In a hand tool that tightens steel strap, this part holds the lower of two overlapped layers still while a toothed wheel above it slides the upper one along. It drops from above into an 8 mm thick foot, through an 8 mm hole with a 12.7 mm counterbore 2.5 mm deep, and its top must stand 8.73 mm above the sole, within 0.05 mm; a 2.5 mm spring pin crosses it 2.5 mm above the sole and lies in a groove there, so that it can neither turn nor lift. The nip presses on it with up to 8.8 kN and the strap, smooth and 0.38 to 0.64 mm thick, pulls sideways with up to 3.9 kN, in dust and rain, on 4,000 tools a year.

The top has to bite smooth steel strap, so I choose O1 tool steel, turned, toothed and hardened to 60 HRC. Vee grooves of 60 degrees, 1 mm deep and 1.2 mm apart, are cut in two crossing directions. Each is 1.15 mm wide at the top, which leaves points with lands of only 0.05 mm. The rim is chamfered as deep as the grooves, so that strap pushed in from the side slides on instead of catching.

The 12.45 mm head sits on the counterbore's floor and the 7.75 mm stem in the hole, each with 0.25 mm of clearance. The shoulder carries the nip force on about 71 mm², or 8,800/71 = 124 MPa. The stem reaches down to the sole and has a 2.5 mm cross hole for the spring pin. Height is measured from the shoulder, since that face sets the gap to the wheel.

The part in CadQuery (millimetres):

```python
"""Plug."""

from math import cos, radians, tan
import cadquery as cq

SHAFT_Z = 25
NIP = 0.15                                # keeps wheel and plug apart in the empty tool, and lets their teeth sink into thin strap
GAP = 0.25                                # side play between pieces that pass each other
PLUG_D = 12.7
STEM_D = 8
SEAT_Z = 5.5
PLUG_VEE, PLUG_DEPTH = 60, 1              # the rim is chamfered as deep, so that the strap slides on
PLUG_PITCH, PLUG_GROOVES = 1.2, 10        # each way
KEEPER_D = 2.5
KEEPER_Z = 2.5
WHEEL_MODULE = 0.4
WHEEL_TEETH = 72
WHEEL_HELIX = 20
WHEEL_SHIFT = 1
WHEEL_R = WHEEL_MODULE * (WHEEL_TEETH / 2 / cos(radians(WHEEL_HELIX)) + WHEEL_SHIFT + 1)

PLUG_TOP = SHAFT_Z - WHEEL_R - NIP


def turned(*profile):
    """A solid of revolution about z from (diameter, z) corners."""
    return (
        cq.Workplane("XZ")
        .polyline([(d / 2, z) for d, z in profile])
        .close()
        .revolve(360, (0, 0), (0, 1))
    )


PLUG = [(STEM_D - 1, 0), (STEM_D - GAP, 0.4), (STEM_D - GAP, SEAT_Z), (PLUG_D - GAP, SEAT_Z),
        (PLUG_D - GAP, PLUG_TOP - PLUG_DEPTH), (PLUG_D - GAP - 2 * PLUG_DEPTH, PLUG_TOP)]

half = PLUG_DEPTH * tan(radians(PLUG_VEE / 2))
vees = (
    cq.Sketch()
    .rarray(PLUG_PITCH, 1, PLUG_GROOVES, 1)
    .polygon([(0, -PLUG_DEPTH), (half, 0), (-half, 0), (0, -PLUG_DEPTH)])
)

plug = turned((0, 0), *PLUG, (0, PLUG_TOP))
for plane in ("XZ", "YZ"):                # crossed vee grooves leave points
    grooves = (
        cq.Workplane(plane, origin=(0, 0, PLUG_TOP))
        .placeSketch(vees)
        .extrude(PLUG_D, both=True)
    )
    plug = plug.cut(grooves)

keeper_hole = (
    cq.Workplane("XZ", origin=(0, 0, KEEPER_Z))
    .circle(KEEPER_D / 2)
    .extrude(PLUG_D, both=True)
)
result = plug.cut(keeper_hole)
```
